**Side window of an enclosed laboratory machine**

- It lets people see the work from the side and keeps hands out. Two in each machine, 600 a year.
- Heights are from the bench, widths symmetrical about the window's upright middle line.
- It lies on the flat floor of a recess in a plastic side cover. The recess is 640 mm wide at height 96 and 578 mm at its top, 816, with top corners of 49 mm radius. The last 3.4 mm before the recess walls are rounded. Below, the recess runs on to height 46.
- The opening behind it reaches from 131 to 784, 573 mm wide below and 516 mm above.
- A metal frame presses it on from outside. Four M4 screws pass through frame, pane and cover into aluminium, 200 mm left and right of the middle, at heights 120.25 and 797.
- 10 to 30 °C. The laboratory wipes outer surfaces with 70% ethanol.

Acrylic sheet, 3 mm thick, is clear and light, and at 600 a year it is simply routed to outline. Routing also leaves less stress in the edge than a laser cut, which matters where screws clamp it.

The pane follows the recess but stays 5 mm inside its walls, so it lies flat and does not ride up on the rounded corner. It is 630 mm wide at the bottom, 568 mm at the top and 715 mm high. That covers the opening by 27 mm at the sides and top. The lower edge is at height 96, since the pane is needed only as far as the lower screws and a margin of 24 mm.

The holes are 5.5 mm for M4 screws. Between the upper and lower holes acrylic grows 677 x 47 millionths x 10 °C = 0.3 mm more than the aluminium behind it, and each hole gives 0.75 mm either way.

The ethanol requirement is missed: acrylic may craze, so this pane must be wiped with water.

CAD program (FreeCAD, mm):

```python
"""Side pane."""

import FreeCAD as App
import Part
from FreeCAD import Vector

RIGHT = Vector(1, 0, 0)
CLEARANCE = {3: 3.4, 4: 4.5, 5: 5.5, 6: 6.6, 8: 9}


def pair(half, about=0):
    return (about - half, about + half)


PLATE = 12.7
SHEET = 1.9
PANEL_PLAY = 1
BASE_Z = 25
BASE_H = 88.9
DECK_LOW = BASE_Z + BASE_H
DECK_Z = DECK_LOW + PLATE
DECK_X = 816
TIE_Z = 797
SKIN = 4
SKIRT_Z = 46
WINDOW_LOW = 318
WINDOW_HIGH = 285
WINDOW_TOP = 812
WINDOW_R = 45
SIDE_PANE = 3
WINDOW_X = DECK_X + SKIN
WINDOW_SCREWS = [Vector(WINDOW_X + SIDE_PANE + SHEET, y, z) for y in pair(200) for z in (DECK_Z - PLATE / 2, TIE_Z)]


def clear(shape, d, length, seats, play=0):
    r = (CLEARANCE[d] + play) / 2
    return shape.cut([Part.makeCylinder(r, length + 1, seat - RIGHT * length, RIGHT) for seat in seats])


def window_outline(grow=0, low=SKIRT_Z + 4):
    half = lambda z: WINDOW_LOW + grow + (WINDOW_HIGH - WINDOW_LOW) * (z - SKIRT_Z) / (WINDOW_TOP - SKIRT_Z)
    top = WINDOW_TOP + grow
    corners = [(-half(low), low), (half(low), low), (half(top), top), (-half(top), top), (-half(low), low)]
    return Part.Face(Part.makePolygon([Vector(WINDOW_X, y, z) for y, z in corners]))


grow = -1
pane = window_outline(grow, SKIRT_Z + 50).extrude(RIGHT * SIDE_PANE)

# the two upper corners, through the thickness
corners = [e for e in pane.Edges
           if abs(e.CenterOfMass.z - (WINDOW_TOP + grow)) < 0.01 and abs(e.CenterOfMass.y) > 1]
pane = pane.makeFillet(WINDOW_R + grow, corners)

pane = clear(pane, 4, 20, WINDOW_SCREWS, play=PANEL_PLAY)

result = pane
Part.show(result)
```
